Four suction cups that lift paper sheets must be held on the flat end wall of a robot's carton clamp. With the datum at the middle of the wall's lower edge, the cups sit at x = ±200 and y = 18 and 131 mm, each on a holder with an M5 thread in its foot. The wall has M4 threads at x = ±14 and M5 air ports at x = ±38, both at y = 16 and 34. Holder and cup are 26 mm high, and must reach well past a finger that stands 19 mm out from the wall. A cup that is torn off at full suction pulls with 58 N. Weight counts against the robot's payload. 120 a year.

All four cups lie in one plane, so one flat plate can hold them, without joints to align. It is laser-cut from 4 mm sheet, and the cups then stand 30 mm from the wall, 11 mm past the finger.

A bar of 132 × 34 mm lies on the wall. From it, two arms at each side splay to the cups, tapering from 30 to 18 mm, since the bending falls toward the tip. A 7 mm slot in each arm saves weight.

The worst case is two cups torn off on one side. At the line of the wall screws this makes 2 × 58 N × 186 mm = 21.6 N m on about 49 mm³ of countersunk section, some 440 MPa. Soft aluminium sheet would stay bent, so the plate is 7075-T6, which yields near 500 MPa.

Screws at the wall are countersunk and sit flush. Ports and holders get 5.5 mm holes. The edges are brushed to a 0.3 mm break, because hands meet them.

The part in FreeCAD (millimetres):

```python
"""Cup arms."""

import math
import FreeCAD as App
import Part
from FreeCAD import Vector

CLEARANCE = {2.5: 2.9, 3: 3.4, 4: 4.5, 5: 5.5, 6: 6.6, 8: 9, 10: 11, 12: 13.5, 16: 17.5}
SUNK_HEAD = 2.24  # of the thread's diameter
SUNK_BELOW = 0.4  # a countersunk head lies this far under the surface
LEAD_IN = 0.5
EDGE_BREAK = 0.3  # brushed onto the cut edges that a hand meets, on sheet pieces too long for the tumbler


def countersunk(place, size, depth):
    """The tool for a countersunk hole that runs from its place along -z."""
    r = CLEARANCE[size] / 2
    sink = SUNK_HEAD * size + 2 * SUNK_BELOW
    head_r = sink / 2 + LEAD_IN
    shank = Part.makeCylinder(r, depth + 2 * LEAD_IN, place - Vector(0, 0, depth + LEAD_IN))
    head = Part.makeCone(r, head_r, head_r - r, place + Vector(0, 0, r - sink / 2))
    return shank.fuse(head)


CUP_ROOT = (50, 25)
CUP_TIPS = ((200, 131), (200, 18))
CUP_ARM = (15, 9)
CUP_ARM_T = 4
CUP_ARM_SCREWS, CUP_PORTS, CUP_BAR = ((14, 16), (14, 34)), ((38, 34), (38, 16)), (132, 34)


def make_arm(root, tip):
    """One tapered arm with a round tip."""
    along = (tip - root).normalize()
    across = along.cross(Vector(0, 0, 1))
    corners = [p + across * w for p, w in ((root, CUP_ARM[0]), (tip, CUP_ARM[1]), (tip, -CUP_ARM[1]), (root, -CUP_ARM[0]))]
    blade = Part.Face(Part.makePolygon(corners + corners[:1])).extrude(Vector(0, 0, CUP_ARM_T))
    end = Part.makeCylinder(CUP_ARM[1] + 1, CUP_ARM_T, tip)
    # the cylinder's seam lies inside the arm
    end.rotate(tip, Vector(0, 0, 1), math.degrees(math.atan2(along.y, along.x)) + 180)
    return [blade, end]


def make_slot(root, tip):
    """The slot along an arm, as a tool."""
    r = 7 / 2
    along = (tip - root).normalize()
    side = along.cross(Vector(0, 0, 1)) * r
    middle = root + (tip - root) * 0.6
    half = (tip - root).Length / 4 - r
    a, b = middle - along * half, middle + along * half
    wire = Part.Wire([
        Part.LineSegment(a + side, b + side).toShape(),
        Part.Arc(b + side, b + along * r, b - side).toShape(),
        Part.LineSegment(b - side, a - side).toShape(),
        Part.Arc(a - side, a - along * r, a + side).toShape(),
    ])
    slot = Part.Face(wire).extrude(Vector(0, 0, CUP_ARM_T + 2))
    return slot.translated(Vector(0, 0, -1))


def make_cup_arms(edge=EDGE_BREAK):
    """Two splayed arms at each end of a bar."""
    root = Vector(*CUP_ROOT, 0)
    tips = [Vector(*t, 0) for t in CUP_TIPS]

    # one half, from the middle of the bar outwards
    length, width = CUP_BAR[0] / 2, CUP_BAR[1]
    bar = Part.makeBox(length, width, CUP_ARM_T, Vector(0, root.y - width / 2, 0))
    bar = bar.makeFillet(5, [e for e in bar.Edges if e.BoundBox.ZLength > 1 and e.BoundBox.XLength < 1
                             and e.BoundBox.YLength < 1 and abs(e.CenterOfMass.x - length) < 1e-4])
    half = bar.multiFuse([s for tip in tips for s in make_arm(root, tip)]).removeSplitter()
    tools = [make_slot(root, tip) for tip in tips]
    tools += [Part.makeCylinder(CLEARANCE[5] / 2, CUP_ARM_T + 2, Vector(x, y, -1)) for x, y in CUP_TIPS + CUP_PORTS]
    half = half.cut(tools)

    part = half.fuse(half.mirror(Vector(0, 0, 0), Vector(1, 0, 0))).removeSplitter()
    part = part.Solids[0]

    # both sides of all that is cut so far
    part = part.makeChamfer(edge, [e for e in part.Edges if e.BoundBox.ZLength < 1])

    screws = [Vector(side * x, y, CUP_ARM_T) for side in (-1, 1) for x, y in CUP_ARM_SCREWS]
    return part.cut([countersunk(p, 4, CUP_ARM_T) for p in screws])


result = make_cup_arms()
Part.show(result)
```
